A plastic block is held to a metal fin by two M4 thumbscrews, which users undo and tighten with their fingers, at about 0.2 N m. Each screw needs a bushing that takes its squeeze down to the fin and passes the drive's push from fin to block.

Measured down from the block's top face: the hole is 6 mm in diameter, and the fin's flat top, 6 wide, is 9 below. The thumbscrew's head is 9.5 across and must not dig into the block. The drive pushes along the fin with up to 79 N, shared by the two.

The place is over open samples, with dilute acid and no metal allowed. The bushings must drop in by hand. With two in each instrument, that makes 1,600 a year.

Finger torque of 0.2 N m on M4 gives about 0.2 / (0.2 x 0.004) = 250 N. The bushing's lower end carries that on a ring from 4.2 to 5.3 across, about 30 MPa. PPSU bears about 70 and stands dilute acid.

The body is 5.92 in diameter, so it drops into the 6 mm hole with little play. It is 9 long, the distance from the block's top to the fin, so its end lands on the fin as the flange reaches the block. The flange is 7.5 x 1.5. It keeps the screw's head off the block and the bushing from falling through.

The bore is 4.2 for an M4 screw, which leaves a wall of nearly 0.9. Edges are chamfered 0.3, so the body starts easily into its hole. It is turned from rod, a short job on a bar lathe.

The part in FreeCAD (millimetres):

```python
"""Block bushing."""

import FreeCAD as App
import Part
from FreeCAD import Vector

FIN_TOP = 11
BLOCK_TOP = 20
BUSHING_D = 6
BUSHING_FLANGE = 7.5
BUSHING_T = 1.5
Z = Vector(0, 0, 1)

BUSHING_L, BUSHING_BORE, BUSHING_FIT = BLOCK_TOP - FIN_TOP, 4.2, 0.08

flange = Part.makeCylinder(BUSHING_FLANGE / 2, BUSHING_T)
body = Part.makeCylinder((BUSHING_D - BUSHING_FIT) / 2, BUSHING_L, Vector(0, 0, 0), -Z)
bushing = flange.fuse(body).removeSplitter()

# the outer rims at both ends
rims = [
    e for e in bushing.Edges
    if abs(e.CenterOfMass.z + BUSHING_L) < 1e-4 or abs(e.CenterOfMass.z - BUSHING_T) < 1e-4
]
bushing = bushing.makeChamfer(0.3, rims)

bore = Part.makeCylinder(BUSHING_BORE / 2, BUSHING_L + BUSHING_T, Vector(0, 0, BUSHING_T), -Z)
result = bushing.cut(bore)
Part.show(result)
```
